Two small transformers sit on the circuit board of a generator's voltage regulator. Please design one pin that serves both: it joins an end or a tap of a winding to the board, and helps to carry the transformer until resin is poured round it.

The pin hangs from a glass-filled PPS rail, about 3.3 mm wide, which is moulded round its upper end. The rail's underside is 1.5 mm above the board's top on one transformer and 2.0 mm on the other; its top is at 5.4 mm or higher. Pins stand as close as 2.5 mm between centres.

Copper wire of 0.05 to 0.15 mm is wrapped round the pin just under the rail and dip-soldered. The pin then enters a 1.3 mm hole in the 1.6 mm board and is soldered below, where 4.1 mm is free.

Current stays under 30 mA. The heavier transformer has 155 g of steel on eight pins, and the generator shakes. Yearly need: 240,000.

At under 30 mA the current hardly matters; grip in the rail and clean soldering do. The pin is headed from 1 mm brass C260 wire, so its shank needs no cutting to diameter, and tinned so that both joints wet well.

The shank leaves 0.15 mm all round in the 1.3 mm hole. It reaches 3.2 mm below the board's top, which puts 1.6 mm beyond the underside for solder.

The upper end stops 3.3 mm above the board, so 1.8 mm is held in the lower rail and 1.3 mm in the higher one. A plain end that short would rely on friction. A head, 1.5 mm across and 0.5 mm high, locks it in instead, with at least 0.8 mm of plastic beneath it. Heads at 2.5 mm centres still have 1 mm of plastic between them.

The head uses about 1.1 mm of wire, little more than one diameter, so a single blow forms it. One length suits both rails, so one tool makes all twelve.

The part in CadQuery (millimetres):

```python
"""Pin."""

import cadquery as cq

TAIL = 3.2  # pins and leads below the board's top
PIN_D = 1
PIN_TOP = 3.3
PIN_HEAD_D = 1.5
PIN_HEAD_H = 0.5


def make_pin():
    top = cq.Workplane("XY", origin=(0, 0, PIN_TOP))
    pin = top.circle(PIN_D / 2).extrude(-(PIN_TOP + TAIL))
    head = top.circle(PIN_HEAD_D / 2).extrude(-PIN_HEAD_H)  # anchors it in the rail
    return pin.union(head)


result = make_pin()
```
